The signal lead of a servo motor, 6 mm thick, passes through a 9 mm hole in the aluminium rear cover, 6.1 mm deep. This part seals lead and hole against water jets and anchors the lead against a 100 N pull, a push and a twist. Above the cover sits a plastic outlet, 16 × 18 mm, on two feet 0.8 mm high in opposite corners. The feet start 3.5 mm from the lead's axis lengthways and 4.5 mm crossways. The outlet's room is round, 9.7 mm across at the feet's height, narrowing by 4° a side up to its roof at 6 mm, where a 6.4 mm hole lets the lead out. 60,000 a year.

Gasket and lead anchor become one piece of NBR, vulcanised straight on to the lead's sheath. The bond is 12.1 mm long, so it has π × 6 × 12.1 = 228 mm², and a 100 N pull loads it with only 0.44 MPa.

The flat part is 1 mm thick, and the outlet's feet stop it at 0.8 mm. Its outline, 15.4 × 17.4 mm, leaves the two corners free for those feet, which also keep it from turning. At the tightest place 2 mm of rubber remains outside the hole.

Above, a tapered bush fills the outlet's room. Its end is wider than the 6.4 mm hole, so the roof takes a pull. Below, an 8.9 mm spigot lines the cover's hole right through and keeps the lead off the metal edge. A push goes through the flat part into the cover.

CAD program (build123d, mm):

```python
"""Outlet gasket. A flat gasket, drawn free, whose edge shows under the outlet. Its bush is vulcanised on to the lead's sheath (228 mm2, 450 N):
the outlet's roof takes a pull, the cover a push, and the outlet's feet a twist."""

import math
from build123d import *

EDGE = 0.3
GASKET_T = 1
OUTLET_L = 16
OUTLET_W = 18
OUTLET_R = 2.5
OUTLET_SCREW = (5.5, 6.5)
OUTLET_FOOT = 4
GLAND_D = 9.6
GLAND_H = 6
GLAND_IN = 6.1
GLAND_TAPER = 4
SIGNAL_D = 6
SIGNAL_WAY = 9


def tan(degrees):
    return math.tan(math.radians(degrees))


OUTLET_SCREWS = [(-OUTLET_SCREW[0], OUTLET_SCREW[1]), (OUTLET_SCREW[0], -OUTLET_SCREW[1])]


def section(*points, rounds=None):
    """Half of a round piece's section, through (radius, z) points; rounds gives a radius to some of them, by index."""
    with BuildSketch(Plane.XZ) as half:
        with BuildLine():
            Polyline(*points, close=True)
        make_face()
        for index, radius in (rounds or {}).items():
            fillet(half.vertices().sort_by_distance((*points[index], 0))[0], radius)
    return half.sketch


def outlet_corners(plane, width):
    """The two corners in which the outlet's screws stand."""
    with BuildSketch(plane) as corners:
        with Locations(*[(x + math.copysign(width / 2, x), y + math.copysign(width / 2, y)) for x, y in OUTLET_SCREWS]):
            RectangleRounded(2 * width, 2 * width, width / 2)
    return corners.sketch


r, spigot_r = GLAND_D / 2, SIGNAL_WAY / 2 - 0.05
with BuildPart() as gasket:
    with BuildSketch():
        RectangleRounded(OUTLET_L - 2 * EDGE, OUTLET_W - 2 * EDGE, OUTLET_R - EDGE)
        add(outlet_corners(Plane.XY, OUTLET_FOOT + 0.1), mode=Mode.SUBTRACT)
    extrude(amount=GASKET_T)
    revolve(section((0, -GLAND_IN), (spigot_r - EDGE, -GLAND_IN), (spigot_r, 0), (r, 0), (r, GASKET_T), (r - (GLAND_H - GASKET_T) * tan(GLAND_TAPER), GLAND_H), (0, GLAND_H)), Axis.Z)
    Hole(SIGNAL_D / 2)

result = gasket.part
```
